A guard over each rear wheel of a mine vehicle keeps mud off the units above and carries some of them. The tyre is 880 mm across, and its outer edge can rise 63 mm as the axle rocks. From the wheel's axis at rest, a bulkhead stands 455 mm ahead, a shelf begins 495 mm behind and 40 mm up, and the units sit 540 mm up. The guard fills the 336 mm between frame beam and outer skin. On one side it carries an oil cooler of 28 kg on M10 feet, 160 across and 300 along, and a 12 kg filter on two M10 feet 150 mm apart, centred 100 and 270 mm out from the beam, both 155 mm ahead of the axis; on the other, a 130 l oil tank. Yearly need: 80.

A constant section round the tyre calls for one folded strip, laser-cut from S235, which bends readily. It rises 255 mm from the shelf, slopes forward over the tyre's shoulder and ends in a level top, with bends of 16 mm inside radius.

The slope is where space is short: with the wheel right up, about 20 mm stay free there, and about 30 mm under the top.

The thickness of 10 mm comes from the load on top. It bears the full oil tank and gives the M10 screws of cooler and filter a thread as deep as their diameter. The tapped holes are in both guards, so one piece serves left and right.

CAD program (OpenSCAD, mm):

```openscad
// Rear mudguard.
//
// y runs to the rear and z up from the ground: the wheel's axis at rest lies at y = 2195, z = 440.
// x = 0 is the edge at the frame beam on the cooler's side, and the edge at the outer skin on the tank's side.

$fn = 96;
eps = 0.1;

// Four places at the corners of a rectangle.
function grid(du, dv, u = 0, v = 0) =
    [for (a = [-1, 1], b = [-1, 1]) [u + a * du / 2, v + b * dv / 2]];

HALF_WIDTH = 600;
FRAME_T = 40;
REAR_IN = 220;
REAR_OUT = REAR_IN + FRAME_T;
SHELF_Z = 480;
SHELF_Y = 2690;
BULKHEAD_Y = 1730;
GUARD_Z = 980;
GUARD_KNEE = [[2330, 980], [2690, 735]];
GUARD_T = 10;
BEND_R = 16;  // inside the folds
SKIN = 4;
BODY_Y = BULKHEAD_Y + 10;
SKIN_X = HALF_WIDTH - SKIN;
COOLER_AT = [360, 2040];
COOLER_FEET = grid(160, 300);
FILTER_AT = [530, 2040];
FILTER_FEET = [[0, -75], [0, 75]];

// The feet of a unit, seen from the plate that it stands on.
function under(at, feet) = [for (foot = feet) at + foot];

// The space below the guard's outer face, drawn in past both ends of the sheet.
module core(radius) {
    past = 100;
    offset(r = radius)
        offset(delta = -(BEND_R + GUARD_T))
            polygon([
                [SHELF_Y, SHELF_Z - past],
                GUARD_KNEE[1],
                GUARD_KNEE[0],
                [BODY_Y - past, GUARD_Z],
                [BODY_Y - past, SHELF_Z - past]
            ]);
}

// The section of the folded sheet, in y and z.
module folded() {
    intersection() {
        difference() {
            core(BEND_R + GUARD_T);
            core(BEND_R);
        }
        translate([BODY_Y, SHELF_Z])
            square([SHELF_Y - BODY_Y + 1, GUARD_Z - SHELF_Z + 1]);
    }
}

module rear_mudguard() {
    difference() {
        rotate([90, 0, 90])
            linear_extrude(SKIN_X - REAR_OUT)
                folded();
        for (p = concat(under(COOLER_AT, COOLER_FEET), under(FILTER_AT, FILTER_FEET)))
            translate([p[0] - REAR_OUT, p[1], GUARD_Z - GUARD_T - eps])
                cylinder(d = 10, h = GUARD_T + 2 * eps);
    }
}

rear_mudguard();
```
